Inside a curved chamber shell, wet linings keep the air damp round the tips of five rotating discs. There is one lining in each bay.

- The shell's inner radius is 63.2 mm, and it spans 152° about the chamber's axis.
- The bays are divided by walls at a pitch of 15.5 mm. Each wall is 0.8 mm thick and has a 0.18 mm paper on both faces.
- The lining is fixed to the shell before the shell slides over the walls, so it must pass between them.
- The strips' tips stay more than 5 mm from the shell.
- It is soaked and dried many times, and widens a little when wet.
- 25 a year are needed.

The bay's free width settles this part: 15.5 − 0.8 − 2 × 0.18 = 14.3 mm. I make the lining 14 mm wide. The 0.3 mm left over lets it pass between the papered walls and swell without buckling toward the strips.

It runs the full 152° of the shell, about 167 mm, so there is no dry stretch along the rim. A shorter piece would save nothing worth having.

The material is absorbent card of chromatography grade, 0.18 mm thick. It is cut as a plain flat strip and bends to the shell's radius by hand, so it needs no forming. Glued against the shell it lies at 63.02 mm inner radius and takes almost nothing from the tips' clearance. Each strip holds about 0.3 ml: 23 cm² × 0.018 cm, three quarters of it pores.

The part in OpenSCAD (millimetres):

```openscad
// Rim paper.

$fn = 360;

WALL_T = 0.8;
PAPER_T = 0.18;  // grade 1 chromatography paper
CHAMBER_R = 64;
WALL_R = CHAMBER_R - WALL_T;
SHELL_SPAN = 152;
PAPER_R = WALL_R - PAPER_T;
RIM_PAPER_W = 14;  // leaves it room to swell

module bent(r, thickness, width, span) {
    rotate([0, 0, -span / 2])
        rotate_extrude(angle = span)
            translate([r, -width / 2])
                square([thickness, width]);
}

bent(r = PAPER_R, thickness = PAPER_T, width = RIM_PAPER_W, span = SHELL_SPAN);
```
